- Two of these hold a magnifier's front lens and carry a second, swinging lens. The same piece must fit left and right. Need: 200,000 a year.
- Datum: centre of the face against the front lens; y up.
- Two 3 mm thread-forming screws enter 6 mm deep at y ±10.5.
- The front lens has 2.1 mm locating holes, 2 mm deep, at y ±4.5.
- The swinging lens has a 5.8 mm pin, 18 mm up and 9 mm behind, with 6.6 mm of length free for the bracket.
- Lowered, that lens must stop 7 mm behind the datum at y -10.5.
- It must click into place lowered and raised. Its pin has notches 0.7 mm deep with 30 degree ramps; in both positions one faces rearward, 8 degrees below level.
- Loads: up to 40 N rearward from the front lens, 10 N from a finger on the swinging one.

Bearing, stop and spring in one piece call for acetal: it slides well, springs back and takes thread-forming screws. I mould it 6 mm wide and symmetrical about its middle plane, so one mould serves both sides.

Two 6.6 mm bosses, 7 mm long, have 2.4 mm pilot holes, 0.8 of the screw's diameter. The end of the lower boss is also the lens's stop. Two 2 mm pegs place the bracket on the front lens.

The eye has a 6 mm bore and is open at the back, where the nib reaches the pin. The nib sits on a leaf 2.5 mm thick, 18.6 mm from its root. Riding out of a notch lifts it 0.9 mm, including 0.3 mm of preload, so the strain is 3 x 2.5 x 0.9 / (2 x 18.6²), about 1%. A stouter stem, 3.5 mm thick, ties the leaf to the foot.

The model, in FreeCAD:

```python
"""Hinge bracket."""

import FreeCAD as App
import Part
from FreeCAD import Vector
from math import cos, radians, sin

WALL = 2
LUG_T = 2
SCREW_Y = 10.5
CLEAR_D, PILOT_D = 3.4, 2.4  # the pilot is 0.8 d
BRACKET_W, WEB_T, BOSS_D, BOSS_H = 6, 3, 6.6, 7
PEG_D = 2
PEG_H = 1.6
PEG_Y = 4.5
HINGE_Y = 18
EYE_Z = -BOSS_H - LUG_T
EYE_R = 4.6
EYE_PLAY = 0.2
EYE_MOUTH = 1.6
PIN_D = 5.8
LEAF_ROOT, LEAF_T, LEAF_GAP, STEM_T = -1, 2.5, 0.5, 3.5
NIB_R, NIB_ANGLE, NIB_PRELOAD = 0.6, 8, 0.3
NOTCH = 0.7
NOTCH_RAMP = 30
LEAF_Z = EYE_Z - PIN_D / 2 - LEAF_GAP

top, stem, back = HINGE_Y + PIN_D / 2, LEAF_ROOT - STEM_T, LEAF_Z - LEAF_T
seated = PIN_D / 2 - NOTCH + NIB_R / cos(radians(NOTCH_RAMP)) - NIB_PRELOAD
nib_y = HINGE_Y - seated * sin(radians(NIB_ANGLE))
nib_z = EYE_Z - seated * cos(radians(NIB_ANGLE))


def prism(points, width):
    """Extrude a closed (y, z) outline, centred on x = 0."""
    outline = [Vector(-width / 2, y, z) for y, z in points + points[:1]]
    return Part.Face(Part.makePolygon(outline)).extrude(Vector(width, 0, 0))


def hinge_cylinder(radius, width):
    """Cylinder on the hinge axis, centred on x = 0."""
    return Part.makeCylinder(radius, width, Vector(-width / 2, HINGE_Y, EYE_Z), Vector(1, 0, 0))


def edge_at(shape, y, z):
    """Edge along x whose middle is at (0, y, z)."""
    return next(e for e in shape.Edges if e.CenterOfMass.isEqual(Vector(0, y, z), 1e-4))


# foot, stem and leaf
spring = prism(
    [(-SCREW_Y, 0), (-SCREW_Y, -WALL), (stem, -WALL), (stem, back), (HINGE_Y + 1, back), (HINGE_Y + 1, LEAF_Z),
     (LEAF_ROOT, LEAF_Z), (LEAF_ROOT, -WALL), (top, -WALL), (top, 0)],
    BRACKET_W,
)
spring = spring.makeFillet(1, [edge_at(spring, LEAF_ROOT, LEAF_Z), edge_at(spring, LEAF_ROOT, -WALL)])
spring = spring.makeFillet(STEM_T, [edge_at(spring, stem, back)])

x = -BRACKET_W / 2
nib_left = Vector(x, nib_y - NIB_R, nib_z)
nib_right = Vector(x, nib_y + NIB_R, nib_z)
nib_foot = Vector(0, 0, -LEAF_T / 2)
nib_tip = Part.Arc(nib_left, Vector(x, nib_y, nib_z + NIB_R), nib_right).toShape()
nib_sides = Part.makePolygon([nib_right, nib_right + nib_foot, nib_left + nib_foot, nib_left])
nib = Part.Face(Part.Wire([nib_tip] + nib_sides.Edges)).extrude(Vector(BRACKET_W, 0, 0))

# webs tie the stem to the lower boss and the eye to the upper one
lower_web = prism([(-SCREW_Y, 0), (-SCREW_Y, -BOSS_H), (stem, -BOSS_H), (stem, 0)], WEB_T)
upper_web = prism([(SCREW_Y, 0), (SCREW_Y, -BOSS_H), (top, -BOSS_H), (top, 0)], WEB_T)
upper_web = upper_web.cut(hinge_cylinder(EYE_R - 0.5, 2 * WEB_T))

# eye, open toward the leaf
mouth = Part.makeBox(
    2 * BRACKET_W, 2 * EYE_R, EYE_R,
    Vector(-BRACKET_W, HINGE_Y - EYE_R, EYE_Z - EYE_MOUTH - EYE_R),
)
eye = hinge_cylinder(EYE_R, BRACKET_W)
eye = eye.cut(hinge_cylinder((PIN_D + EYE_PLAY) / 2, 2 * BRACKET_W)).cut(mouth)

screws = [Vector(0, -SCREW_Y, 0), Vector(0, SCREW_Y, 0)]
down = Vector(0, 0, -1)
bosses = [Part.makeCylinder(BOSS_D / 2, BOSS_H, p, down) for p in screws]
bracket = spring.multiFuse([nib, lower_web, upper_web, eye] + bosses)
for p in screws:
    bracket = bracket.cut(Part.makeCylinder(PILOT_D / 2, BOSS_H, p, down))
    bracket = bracket.cut(Part.makeCone(CLEAR_D / 2, PILOT_D / 2, (CLEAR_D - PILOT_D) / 2, p, down))
pegs = [Part.makeCylinder(PEG_D / 2, PEG_H, Vector(0, y, 0)) for y in (-PEG_Y, PEG_Y)]
bracket = bracket.multiFuse(pegs).removeSplitter()

result = bracket
Part.show(result)
```
